The lifting frame of a sprayer's boom looks like a ladder: two long arms with two cross pieces. An actuator pushes on a strut between the cross pieces. This brief is for the cross piece, 120 a year.

- The arms are steel box tube, 30 mm wide and 40 mm high. Their inner faces are 1,090 mm apart.
- A 25 mm square strut meets each cross piece at mid-length, level with the arms' middle.
- The worse-placed of the two takes 800 N square to the plane of the arms and 850 N along them, both at mid-length. The load swings with every bump, for the machine's whole life.
- The arms hold the ends against turning.
- Rain and spray.

The load comes from two directions at once, so a square tube suits it better than a flat or tall one. At a corner both bendings add up. With held ends the moment is (800 + 850) × 1.09 / 8 = 225 N m.

A 40 × 40 × 3 box with rounded corners has a section modulus of about 4,760 mm³, which gives 47 MPa. The load never stops changing and the seams lie where the moment is greatest, so the welds' fatigue limit decides, not the steel's strength. With a 2 mm wall the stress would be about 65 MPa.

The height of 40 mm equals the arms', so the ends land level with their top and bottom. The piece is S355 tube with two square saw cuts, 1,090 mm long. It has no holes that could start a crack. It is MIG-welded between the arms and coated with the ladder.

The model, in CadQuery:

```python
"""Rung."""

import cadquery as cq

ARM_BOX_W = 30
RUNG_W, RUNG_H, RUNG_WALL, RUNG_R = 40, 40, 3, 5  # box tube: w along y, h along z, outer corner radius r
ARM_X = 560

length = 2 * ARM_X - ARM_BOX_W  # along x

bore = (
    cq.Workplane("YZ")
    .rect(RUNG_W - 2 * RUNG_WALL, RUNG_H - 2 * RUNG_WALL)
    .extrude(length)
    .edges("|X")
    .fillet(RUNG_R - RUNG_WALL)
)

result = (
    cq.Workplane("YZ")
    .rect(RUNG_W, RUNG_H)
    .extrude(length)
    .edges("|X")
    .fillet(RUNG_R)
    .cut(bore)
)
```
